A robot's cargo door slides up and down by 280 mm. Its plastic skin is too soft to guide itself, so it needs a carrier that joins it to the rails inside the tower. Parcels lean on the carrier's rear face. 1,000 a year.

Datum: floor centre, y rearward, door shut.
- Skin: bosses end at y -212.4, M3 at x 0 and ±110, z 580 and 878. It is ABS and grows with warmth.
- Carriages: two a side, outer faces at x ±188, centres y -130, z 631 and 781, four M3 each on 20 x 20.
- Belt blocks: same faces, M3 at y -106.6, z 623.5 and 638.5.
- Side shells: inner faces at x ±192.5.
- Fixed panel behind: y -206, x ±185, corner radius 51. The gap to it must be adjustable.
- Slits: one a side, between that panel and the side shell, lead into the tower. They are closed below z 314.
- Limit switches: faces at x -186.5, y -147.7, z 322 and 810. They sense metal within 2.5 mm, and must find the carrier at z 810 when the door is shut and at z 322 when it is open.

A guest may pull the middle of the top edge with 100 N. Keep it light, for the motor lifts it.

Carriages on both sides and a door across the front suggest one U-shaped sheet, smooth where parcels touch it. A welded frame would need a lining as well.

It is 1.9 mm aluminium, laser-cut flat and rolled round both corners at 54 mm inside radius. The curves act as uprights. If only the upper half of its 326 mm height takes the pull, 100 x 376 / 4 = 9,400 N mm over 98 mm³ gives 96 MPa, about half of what 5052-H32 bears.

Two arms a side, 70 high, run back to the carriages; between them the sheet is cut away. With the door shut, the upper arms reach up to z 816 and cover the upper switch. With it open, the lower arms reach down to z 316: they cover the lower switch and stop 2 mm above the slits' closed ends. The switches' faces lie 1.5 mm inside the left arms. Outside, 2.6 mm remain to the side shells.

The arms' holes are slots with 2 mm of play along y, which set the gap to the fixed panel. The upper door screws have round holes and the lower ones upright slots, so the skin can grow downward.

The model, in CadQuery:

```python
"""Door yoke. The door's smooth inner skin. Its rolled corners are the door's uprights, and two arms a side pass through the slits."""

import math
import cadquery as cq

SIDES = (-1, 1)
FAR = 260  # clear of the outline
GA14 = 1.9
BAR_T = 12.7
CLEAR = {3: 3.4, 4: 4.5, 5: 5.5, 6: 6.6}  # ISO 273 medium
HALF_W, HALF_D, CORNER_R = 199, 220, 65
CORNER_X, CORNER_Y = HALF_W - CORNER_R, HALF_D - CORNER_R
POST_OUT = 175
FRONT_POST_Y = -130
RAIL_H = 13
CARRIAGE_PITCH = 20
CARRIAGE_Z, CARRIAGE_SPAN = 631, 150  # two carriages on each rail take a pull at the door's top
CARRIAGES = (CARRIAGE_Z, CARRIAGE_Z + CARRIAGE_SPAN)
YOKE_X, YOKE_Z, ARM_H, YOKE_END = POST_OUT + RAIL_H, (564, 890), 70, -100
YOKE_Y, YOKE_FLOAT = -210.5, 2  # its screws' heads pass 2.8 from the lower panel; slots in the arms set that gap
YOKE_SCREWS = [(x, z) for z in (580, 878) for x in (-110, 0, 110)]
BELT_PITCH = 3
PULLEY_TEETH = 24
BELT_BACK = 0.8
PULLEY_R = PULLEY_TEETH * BELT_PITCH / (2 * math.pi)
SHAFT_Y = -88
GRIP_Y = SHAFT_Y - PULLEY_R - BELT_BACK  # the back of the belt's front run
GRIP_PITCH = 15


def square(pitch):
    return [(x * pitch / 2, y * pitch / 2) for x in SIDES for y in SIDES]


def shifted(points, by):
    return [(x + by[0], y + by[1]) for x, y in points]


CARRIAGE_SCREWS = [p for z in CARRIAGES for p in shifted(square(CARRIAGE_PITCH), (FRONT_POST_Y, z))]
GRIP_SCREWS = [(GRIP_Y - BAR_T / 2, CARRIAGE_Z + e * GRIP_PITCH / 2) for e in SIDES]

low, high = YOKE_Z
bend = YOKE_X - CORNER_X


def block(half_width, front, radius):
    """A block from the front to the arms' ends, with its two front uprights rounded."""
    return (
        cq.Workplane("XY", origin=(0, front, low))
        .box(2 * half_width, YOKE_END - front, high - low, centered=(True, False, False))
        .edges("|Z and <Y")
        .fillet(radius)
    )


arms = [
    p
    for z in CARRIAGES
    for p in (
        (-CORNER_Y, z - ARM_H / 2),
        (YOKE_END, z - ARM_H / 2),
        (YOKE_END, z + ARM_H / 2),
        (-CORNER_Y, z + ARM_H / 2),
    )
]
side = (
    cq.Workplane("YZ")
    .polyline([(-FAR, low), (-CORNER_Y, low), *arms, (-CORNER_Y, high), (-FAR, high)])
    .close()
    .extrude(FAR, both=True)
    .edges("|X and >Y")
    .fillet(5)
    .edges("|X")
    .filter(lambda e: abs(e.Center().y + CORNER_Y) < 0.1 and low + 1 < e.Center().z < high - 1)
    .fillet(3)
)

arm_slots = (
    cq.Workplane("YZ")
    .pushPoints(CARRIAGE_SCREWS + GRIP_SCREWS)
    .slot2D(YOKE_FLOAT + CLEAR[3], CLEAR[3])
    .extrude(FAR, both=True)
)
# the door grows downward when warm
low_slots = (
    cq.Workplane("XZ")
    .pushPoints(YOKE_SCREWS[:3])
    .slot2D(YOKE_FLOAT + CLEAR[3], CLEAR[3], 90)
    .extrude(FAR, both=True)
)
high_holes = cq.Workplane("XZ").pushPoints(YOKE_SCREWS[3:]).circle(CLEAR[3] / 2).extrude(FAR, both=True)

result = (
    block(YOKE_X + GA14, YOKE_Y - GA14, bend + GA14)
    .cut(block(YOKE_X, YOKE_Y, bend))
    .intersect(side)
    .cut(arm_slots)
    .cut(low_slots)
    .cut(high_holes)
)
```
